100,000 a year of the body-side half of a toy robot's left upper arm. It closes the arm and limits the elbow to 0 to 60 degrees of bend.

Depths count from the arm's split plane towards the body, heights from the shoulder pivot. The outer half already surrounds that pivot with eyes of 4.9 mm radius, so stay below them. It has 4.2 mm posts for 2.3 mm screws at heights -10.8 and -23, which end 1.3 mm past the split, and a 4.7 mm post on the elbow axis at -36, which ends at depth 6.2. Along the front and back of the biceps its tongue, 0.94 mm in from the outside, reaches 1.2 mm past the split.

The forearm's knuckle has an 8 mm radius and a face at depth 7.3. In that face are a 7.95 mm hole and, round it, a window of 8 mm radius that spans 90 degrees: with the arm straight, from 35 degrees in front of straight down to 55 degrees behind it. Its wall is 1.8 mm thick.

With the arm down, the shoulder cap meets this half's flank, 6 mm deep, about 15 mm below the pivot. A child can push with 10 N at the hand, 66 mm from the elbow.

Screws belong on this side, where the body hides them. Three wells, 5.2 mm wide, sink their heads. The well at the elbow has a second job: its 7.6 mm boss is the journal for the forearm's 7.95 mm hole, so the screw passes through the joint's centre and no separate pin is needed.

Beside the boss stands a lug, 30 degrees wide with a 7.6 mm radius. In a 90 degree window it leaves exactly 60 degrees of bend. A 10 N push gives 660 N·mm, or about 116 N at the lug. Over its 11.3 mm² root that is 10 MPa in shear, which ABS can take; I join the lug to boss and cheek to help it.

The shell ends 5.3 mm below the pivot, clear of the outer half's eyes, and its flat flank at 6 mm depth is the stop for the lowered arm. The wall is thickened where it carries the cheek. Everything lies along one draw, so the ABS mould needs no slides.

The part in CadQuery (millimetres):

```python
"""Left upper arm inner."""

import math
import cadquery as cq

WALL = 1.8
SEAM = 0.15  # each shell's rim stands this far off the parting, which gives the seam its line; the bosses bear
LIP, LIP_LAND, LIP_PLAY = 1.2, 0.88, 0.06  # the step that closes a seam: the tongue's reach past the parting, the wall outside it, and the room between
PAST = 2  # notches and rooms run this far past the parting, through the tongue
LEAN = 0.03  # draft of the skins, mm a mm
DRAFT = 0.7  # of bosses, ribs and bores, degrees
FAR = 40  # beyond any shell
PLAY = 0.25
SEAT = 0.05
LEAD_IN = 0.3
CLEAR_D, PILOT_L = 2.6, 19  # for 2.3 mm tapping screws; the deepest core pin
WELL_D, WELL_WALL, WELL_FLOOR = 5.2, 1.2, 1.5
POST_D, SPIGOT, POST_TIP = 4.2, 1.0, 1.3  # a post reaches POST_TIP past the parting, SPIGOT deep into the socket under its screw
UPPER_ARM_L = 36
END_BEVEL, END_TAPER = 0.3, 0.6  # the ends' bevels and lean


def bevelled(at, low, high, out, bevel, lean=2 * LEAN):
    """A row from low to high across, that stands out by out; bevel: its facets (at low, at high, outward)."""
    flank = out - bevel[2]
    return at, ((low, 0), (low + lean * flank, flank), (low + bevel[0], out), (high - bevel[1], out), (high - lean * flank, flank), (high, 0))


# forms: rows, blend at the rows, blend in the section
ARM_HUB_Y = 6.5
ARM_HUB_X = 6  # depth of the inner half, which ends under the pivot
ARM_HUB_ROWS = ((-24, ARM_HUB_X, 2), (-11, ARM_HUB_X, 2), (-5.3, 3.3, 1.1))  # height, depth, facet
ARM_HUB = (tuple(bevelled(z, -ARM_HUB_Y, ARM_HUB_Y, out, (2.4, 2.4, facet), LEAN) for z, out, facet in ARM_HUB_ROWS), 1.5, 1.5)
BICEPS = ((bevelled((-32.5, -27.5), -13, 12, 10.6, (3, 3, 2.6)), bevelled((-22, -23), -13, 12, 10, (3, 3, 2.6)), bevelled(-17.7, -8.8, 8.8, 8, (3, 3, 2.6))), 1, 0.8)
PIVOT_D = 5
ELBOW_R, ELBOW_X, CHEEK_R, CHEEK_X, CHEEK_DISH = 8, 7.3, 8.3, 11.5, (5.6, 1)
CHEEK_WEB, CHEEK_WEB_X = ((-6.5, 3), (4.2, 3), (4.2, 11), (-8, 11)), 10.3  # from the elbow
ELBOW_JOINT, ELBOW_LUG_R, ELBOW_LUG, ELBOW_LUG_AT = 6.2, 7.6, 30, 290  # the stop lug's reach, angle and direction
ELBOW_THROAT = ((-6.8, 3), (3.9, 3), (3.9, 9), (-6.8, 9))  # squares off the edges round the knuckle
CHEEK_ROOT = ((-7.5, 5.8), (6.5, 8.5), (6.5, 13), (-7.5, 13))  # thickens the wall that carries a cheek
BICEPS_RIB_Y, BICEPS_RIB_Z = (5.1, 6.4), (-30, -18.6)  # carry the hub's walls on to the cheeks
BICEPS_SCREW = (0, -23)
HUB_SCREW = (0, -10.8)


def mix(a, b, t):
    return a + (b - a) * t


def rounded(points, backs, closed):
    """Straights and parabolic blends along a polygon; backs: the share of each side that the blends at its start and its end take."""
    count, spans = len(points), []
    for i in range(count if closed else count - 1):
        a, b = points[i], points[(i + 1) % count]
        if closed or i:
            spans.append((mix(a, points[i - 1], backs[i - 1][1]), a, mix(a, b, backs[i][0])))
        if sum(backs[i]) < 0.999:
            spans.append((mix(a, b, backs[i][0]), mix(b, a, backs[i][1])))
    return spans


def shares(length, first, second):
    """What two blends take of a side; if little would be left between them, they meet."""
    a, b = min(first / length, 0.5), min(second / length, 0.5)
    return (a / (a + b), b / (a + b)) if a and b and a + b > 0.85 else (a, b)


def mitres(outline):
    """For each corner of a polygon, the step that moves both its sides in by 1."""
    points = [cq.Vector(a, b, 0) for a, b in outline]
    sides = list(zip(points, points[1:] + points[:1]))
    up = cq.Vector(0, 0, math.copysign(1, sum(p.cross(q).z for p, q in sides)))
    normals = [up.cross(b - a).normalized() for a, b in sides]
    return [(m + n) * (1 / (1 + m.dot(n))) for m, n in zip(normals[-1:] + normals, normals)]


def flat(contour):
    return [(p.x, p.y) for p in contour]


def cage(form):
    """The form's contours (along, across, out), from the parting outward: each runs up one side of the rows and down the other."""
    rows = []
    for at, section in form[0]:
        first, last = at if isinstance(at, tuple) else (at, at)
        low, high = section[0][0], section[-1][0]
        rows.append([cq.Vector(mix(first, last, (a - low) / (high - low)), a, out) for a, out in section])
    levels, flanks = len(rows[0]) // 2, [(row[1] - row[0], row[-2] - row[-1]) for row in rows]
    for end, inner in ((0, 1), (-1, -2)):  # the ends lean in too
        rows[end] = [
            mix(p, q, (2 * LEAN * p.z + END_BEVEL * (1 < k < 2 * levels - 2)) * END_TAPER / abs(q.x - p.x))
            for k, (p, q) in enumerate(zip(rows[end], rows[inner]))
        ]
    contours = [[row[k] for row in rows] + [row[-1 - k] for row in rows[::-1]] for k in range(levels)]
    flanks = [low for low, _ in flanks] + [high for _, high in flanks[::-1]]
    for i, (p, way, flank) in enumerate(zip(contours[0], mitres(flat(contours[0])), flanks)):
        if i % len(rows) not in (0, len(rows) - 1):
            contours[1][i] = p + way * abs(flank.y) + cq.Vector(0, 0, flank.z)
    return contours


def spine(contour):
    half = [mix(p, q, 0.5) for p, q in zip(contour[:len(contour) // 2], contour[::-1])]
    half[0], half[-1] = mix(half[0], half[1], 0.25), mix(half[-1], half[-2], 0.25)
    return half + half[::-1]


def sunk(contours, depth):
    """The contours moved in, so that every facet between them sinks by depth."""
    net, count, moved = contours + [spine(contours[-1])], len(contours[0]), []
    for k in range(1, len(contours)):
        moved.append([])
        for i, p in enumerate(net[k]):
            around = (net[k][(i + 1) % count] - p, net[k + 1][i] - p, net[k][i - 1] - p, net[k - 1][i] - p)
            normals = [around[j].cross(around[(j + 1) % 4]).normalized() for j in range(4)]
            step = sum(normals, cq.Vector(0, 0, 0)).normalized()
            for _ in range(12):
                step = step + sum((n * (1 - n.dot(step)) for n in normals), cq.Vector(0, 0, 0)) * 0.4
            moved[-1].append(p - step * depth)
    return [[cq.Vector(p.x, p.y, 0) - way * (LEAN * p.z) for p, way in zip(moved[0], mitres(flat(moved[0])))]] + moved


def rim_blends(form):
    """What the blends take of each side of a form's contours."""
    rim, rows, blend = cage(form)[0], len(form[0]), form[1]
    up = [shares(((rim[i + 1] - rim[i]).Length + (rim[-2 - i] - rim[-1 - i]).Length) / 2, blend, blend) for i in range(rows - 1)]
    tips = [(min(blend / (rim[i] - rim[-1 - i]).Length, 0.4),) * 2 for i in (rows - 1, 0)]
    return [*up, tips[0], *(pair[::-1] for pair in up[::-1]), tips[1]]


def bezier_wire(spans):
    return cq.Wire.assembleEdges([cq.Edge.makeBezier(list(span)) for span in spans])


def ruled(a, b):
    return cq.Face.makeRuledSurface(cq.Edge.makeBezier(list(a)), cq.Edge.makeBezier(list(b)))


def band_faces(curves):
    """The faces of a band round a skin: straight between two curves, or a parabolic blend over three."""
    if len(curves) == 2:
        return [ruled(a, b) for a, b in zip(*curves)]
    wires = []
    for t in (0, 0.25, 0.5, 0.75, 1):
        wires.append(bezier_wire([
            [mix(mix(a, b, t), mix(b, c, t), t) for a, b, c in zip(*spans)]
            for spans in zip(*curves)
        ]))
    return [face.copy() for face in cq.Solid.makeLoft(wires).Faces()[:len(curves[0])]]


def skin(form, depth=0.0):
    """Half a body through its rows, flat on the parting, with every crease blended; depth sinks the surface."""
    contours, rows, around, edge = cage(form), len(form[0]), rim_blends(form), form[2]
    net, outward = contours + [spine(contours[-1])], []
    for flank in (range(rows), range(rows, 2 * rows)):
        lengths = [sum((b[i] - a[i]).Length for i in flank) / rows for a, b in zip(net, net[1:])]
        takes = [min(edge / length, 0.42) for length in lengths]
        outward.append([(take if k else 0, take if k < len(takes) - 1 else 0) for k, take in enumerate(takes)])
    if depth:
        contours = sunk(contours, depth)
        net = contours + [spine(contours[-1])]
    ribs = [rounded([cq.Vector(c[i].z, c[i].y, c[i].x) for c in net], outward[i >= rows], False)[:-1] for i in range(2 * rows)]
    for rib in ribs:  # a skin stops at the seam; a room runs on past it
        foot, top = rib[0]
        rib[0] = (mix(foot, top, (-PILOT_L / 2 if depth > 0 else SEAM) / abs(top.x)), top)
    faces = []
    for band in zip(*ribs):
        curves = [rounded(list(points), around, True) for points in zip(*band)]
        faces += band_faces(curves)
    top = curves[-1]
    faces += [ruled(a, b[::-1]) for a, b in zip(top[:len(top) // 2 - 1], top[-2::-1])]
    faces.append(cq.Face.makeFromWires(bezier_wire(rounded([rib[0][0] for rib in ribs], around, True))))
    return cq.Workplane(obj=cq.Solid.makeSolid(cq.Shell.makeShell(faces)))


def pair(outline):
    return [outline, tuple((-a, b) for a, b in outline[::-1])]


def box(a0, a1, b0, b1):
    return (a0, b0), (a1, b0), (a1, b1), (a0, b1)


def inset(outline, by):
    """A polygon with each side moved in by so much."""
    return [(a + way.x * by, b + way.y * by) for (a, b), way in zip(outline, mitres(outline))]


def prism(outline, start, end, draft):
    """A polygon of (y, z), extruded along x; it narrows toward the end by the draft, in degrees."""
    narrow = abs(end - start) * math.tan(math.radians(draft))
    wires = [
        cq.Wire.makePolygon([cq.Vector(along, a, b) for a, b in corners], close=True)
        for along, corners in ((start, outline), (end, inset(outline, narrow)))
    ]
    return cq.Workplane(obj=cq.Solid.makeLoft(wires, True))


def turned(at, profile):
    """A profile of (radius, along) revolved about an x-wise axis through a point."""
    return (
        cq.Workplane("XY", origin=(0, at[0], at[1]))
        .polyline([(along, r) for r, along in profile])
        .close()
        .revolve(360, (0, 0, 0), (1, 0, 0))
        .rotate((0, at[0], at[1]), (1, at[0], at[1]), 37)
    )


def pin(at, d, start, end, draft=DRAFT, tip=0.0):
    """A round boss or core pin, d across at its end and wider toward its start; tip: a chamfer at the end."""
    root, way = d / 2 + abs(end - start) * math.tan(math.radians(draft)), math.copysign(1, end - start)
    nose = [(d / 2, end - way * tip), (d / 2 - tip, end)] if tip else [(d / 2, end)]
    return turned(at, [(0, start), (root, start), *nose, (0, end)])


def polar(radius, angle, centre=(0, 0)):
    return centre[0] + radius * math.cos(math.radians(angle)), centre[1] + radius * math.sin(math.radians(angle))


def sector(radius, start, end, centre=(0, 0)):
    return [centre, *(polar(radius, mix(start, end, k / 6), centre) for k in range(7))]


def shifted(outline, a, b):
    return tuple((p + a, q + b) for p, q in outline)


def rib(outline, tip):
    """A rib that stands on a shell's inside; outline: its tip."""
    return prism(inset(outline, -(FAR - tip) * math.tan(math.radians(DRAFT))), FAR, tip, DRAFT)


def seam_plate(form, depth, start, end):
    """A shell's outline on the parting, moved in by depth, and extruded along the pull."""
    contours = cage(form)
    rim = [mix(a, b, depth / WALL) for a, b in zip(contours[0], sunk(contours, WALL)[0])]
    wire = bezier_wire(rounded([cq.Vector(start, p.y, p.x) for p in rim], rim_blends(form), True))
    return cq.Workplane(obj=cq.Solid.extrudeLinear(wire, [], cq.Vector(end - start, 0, 0)))


def well_boss(at):
    return pin(at, WELL_D + 2 * WELL_WALL, FAR, POST_TIP - SPIGOT, tip=LEAD_IN)


def well_hollow(at, joint=POST_TIP, post=POST_D):
    """The hollow for a screw; joint: where the other half's post ends in its socket."""
    seat, mouth, flare = joint + WELL_FLOOR, joint - SPIGOT, FAR * math.tan(math.radians(DRAFT))
    return turned(at, [
        (0, mouth - 1), (post / 2 + 0.1 + LEAD_IN, mouth - 1), (post / 2 + 0.1 + LEAD_IN, mouth), (post / 2 + 0.1, mouth + LEAD_IN), (post / 2 + SEAT, joint),
        (CLEAR_D / 2, joint), (CLEAR_D / 2, seat), (WELL_D / 2, seat), (WELL_D / 2 + flare, seat + FAR), (0, seat + FAR),
    ])


def web(at, way, width, start):
    """A rib that ties a boss to the wall in that direction, in degrees."""
    corners = [polar(width / 2, way + turn, polar(length, way, at)) for length, turn in ((0, 90), (0, -90), (8, -90), (8, 90))]
    return prism(inset(corners, -FAR * math.tan(math.radians(DRAFT))), FAR, start, DRAFT)


ELBOW = (0, -UPPER_ARM_L)


def upper_arm_body(depth):
    return skin(ARM_HUB, depth).union(skin(BICEPS, depth))


# the skins, with the cheek of the elbow
half = (
    upper_arm_body(0)
    .union(pin(ELBOW, 2 * CHEEK_R, 5, CHEEK_X, 1, 0.9))
    .union(prism(shifted(CHEEK_WEB, *ELBOW), 5, CHEEK_WEB_X, 1))
)

# the rebate for the other half's tongue, with its gaps; the room is cut afterwards
rebate = (
    seam_plate(BICEPS, LIP_LAND, -SEAM, LIP + LIP_PLAY)
    .cut(pin((0, BICEPS_RIB_Z[0]), 19, -PAST, PAST, 0))
    .cut(pin((0, BICEPS_RIB_Z[1]), 16, -PAST, PAST, 0))
)
half = half.cut(rebate).cut(upper_arm_body(WALL))

# bosses and ribs end within the wall
biceps_limit = skin(BICEPS, WALL / 2)
hub_limit = skin(ARM_HUB, WALL / 2)
for outline in pair(box(*BICEPS_RIB_Y, *BICEPS_RIB_Z)):
    half = half.union(rib(outline, SEAM + 0.2).intersect(biceps_limit))

# room for the forearm's knuckle, and the dish in the cheek
dish_r, dish = CHEEK_DISH
half = (
    half.cut(pin(ELBOW, 2 * (ELBOW_R + 0.6), -PAST, ELBOW_X, 1))
    .cut(prism(shifted(ELBOW_THROAT, *ELBOW), -PAST, ELBOW_X, DRAFT))
    .cut(pin(ELBOW, 2 * dish_r, CHEEK_X + 1, CHEEK_X - dish, 20))
    .union(prism(shifted(CHEEK_ROOT, *ELBOW), CHEEK_WEB_X - WALL / 2, ELBOW_X + PLAY, 3))
)

# the elbow's pivot and stop lug, and the screw wells
lug = (
    cq.Workplane("YZ", origin=(ELBOW_X + 1, 0, 0))
    .polyline(sector(ELBOW_LUG_R, ELBOW_LUG_AT - ELBOW_LUG / 2, ELBOW_LUG_AT + ELBOW_LUG / 2, ELBOW))
    .close()
    .extrude(-1 - WALL)
)
half = (
    half.union(pin(ELBOW, WELL_D + 2 * WELL_WALL, ELBOW_X + 1, ELBOW_JOINT - SPIGOT, tip=LEAD_IN))
    .union(lug)
    .union(well_boss(BICEPS_SCREW).intersect(biceps_limit))
    .union(well_boss(HUB_SCREW).union(web(HUB_SCREW, 270, 2.2, 0.6)).intersect(hub_limit))
    .cut(well_hollow(ELBOW, ELBOW_JOINT, PIVOT_D - 0.3))
    .cut(well_hollow(BICEPS_SCREW))
    .cut(well_hollow(HUB_SCREW))
)

result = half
```
